- Holds a toy's slide switch against the inside of its housing.
- Datum: the middle of the switch's back face.
- The switch is 12.7 x 6.7 mm. Three tags stand out of its back by 3.5 mm, at -4.7, 0 and 4.7 mm along its length. Each is 1.2 x 0.6 mm, the longer side along the switch, and wires are soldered to the ends.
- Two housing bosses of 4.6 mm, for 2.2 mm screws, end level with the switch's back at 9.2 mm either side.
- A child's thumb may press the switch inward with 20 N.
- Dry; 50,000 a year.

A flat bar across the switch's back does the job. It is 23.4 mm long, to cover both bosses, and 6.7 mm wide like the switch. Two 2.4 mm holes pass the screws.

One slot of 12 x 1.8 mm clears all three tags, by at least 0.5 mm all round. The bar is 1.6 mm thick, which leaves 1.9 mm of each tag standing out for the solder.

The thumb's 20 N spreads over the switch's length and bends the bar by about 60 N mm. Beside the slot 4.9 mm of width remains: 60 / (4.9 x 1.6² / 6) = 29 MPa, which ABS bears for a short push.

As an injection-moulded piece it needs no slide, since slot and holes run through the thickness.

CAD program (FreeCAD, mm):

```python
"""Switch strap."""

import FreeCAD as App
import Part
from FreeCAD import Vector

SMALL_THROUGH = 2.4
SWITCH_BODY = (12.7, 6.7, 6.4)
STRAP_SCREWS = (-9.2, 9.2)
STRAP_THICK = 1.6
SWITCH_PITCH = 4.7

length = 2 * STRAP_SCREWS[1] + 5
width = SWITCH_BODY[1]
strap = Part.makeBox(length, width, STRAP_THICK, Vector(-length / 2, -width / 2, 0))
corners = [e for e in strap.Edges if e.BoundBox.ZLength > STRAP_THICK / 2]
strap = strap.makeFillet(2, corners)

# Slot with round ends
r = 1.8 / 2
x = (2 * SWITCH_PITCH + 2.6) / 2 - r
slot = Part.Wire([
    Part.LineSegment(Vector(-x, -r, 0), Vector(x, -r, 0)).toShape(),
    Part.Arc(Vector(x, -r, 0), Vector(x + r, 0, 0), Vector(x, r, 0)).toShape(),
    Part.LineSegment(Vector(x, r, 0), Vector(-x, r, 0)).toShape(),
    Part.Arc(Vector(-x, r, 0), Vector(-x - r, 0, 0), Vector(-x, -r, 0)).toShape(),
])
strap = strap.cut(Part.Face(slot).extrude(Vector(0, 0, STRAP_THICK)))

for x in STRAP_SCREWS:
    strap = strap.cut(Part.makeCylinder(SMALL_THROUGH / 2, STRAP_THICK, Vector(x, 0, 0)))

result = strap
Part.show(result)
```
